An air cylinder has to stand on top of a welding gun's body, and this is the piece between them. Take the gun's axis and the body's upper end as datum. The body is square steel tube, 100 mm outside with a 6 mm wall. The cylinder is 100 mm square too, and four long M8 screws come down through it at (±36, ±36).

A yoke hangs on the piston rod. It fills x from -20 to 42 and y from -20 to 20, and at the top of its stroke it rises 6.5 mm above the tube's end. It must touch neither this piece nor the cylinder. On each weld the cylinder pulls upward with 6,000 N. We need 60 a year.

The cylinder's screws end here, so the plate is their nut. At 12 mm it gives M8 one and a half diameters of thread, and it keeps the cylinder 5.5 mm above the yoke's highest point.

Each screw pulls with 1,500 N, 11 mm inside the middle of the tube's wall. That bends the plate with under 20 MPa, so thread and clearance set the thickness, not strength.

The window for the yoke is 70 x 44 mm and sits 11 mm off centre, as the yoke does. It leaves 4 mm at the ends and 2 mm at the sides, and still keeps 10 mm of steel between its edge and the threads.

The outline is 116 square, 8 mm beyond the tube all round, for a fillet weld from below. It is S355, laser cut, with the four holes drilled and tapped. It is painted with the gun's body.

CAD program (FreeCAD, mm):

```python
"""Gun top plate."""

import FreeCAD as App
import Part
from FreeCAD import Vector


def corners(x, y):
    return [(-x, -y), (x, -y), (x, y), (-x, y)]


GUN_PLATE_T = 12
GUN_PLATE = 116
LEFT_CYLINDER_BOLTS = 36
BOLT_THREAD = 8
YOKE_X = (-20, 42)
YOKE_W = 40
WINDOW_PLAY = 4


def pad(x, width, height, radius, length):
    """A rounded rectangle, extruded."""
    box = Part.makeBox(width, height, length, Vector(x - width / 2, -height / 2, 0))
    upright = [e for e in box.Edges if e.BoundBox.ZLength > length / 2]
    return box.makeFillet(radius, upright)


def cylinder_holes(bolts):
    return [Part.makeCylinder(BOLT_THREAD / 2, GUN_PLATE_T, Vector(x, y, 0)) for x, y in corners(bolts, bolts)]


plate = pad(0, GUN_PLATE, GUN_PLATE, 8, GUN_PLATE_T)
window = pad(sum(YOKE_X) / 2, YOKE_X[1] - YOKE_X[0] + 2 * WINDOW_PLAY, YOKE_W + WINDOW_PLAY, WINDOW_PLAY, GUN_PLATE_T)  # the yoke passes here
plate = plate.cut([window] + cylinder_holes(LEFT_CYLINDER_BOLTS))

result = plate
Part.show(result)
```
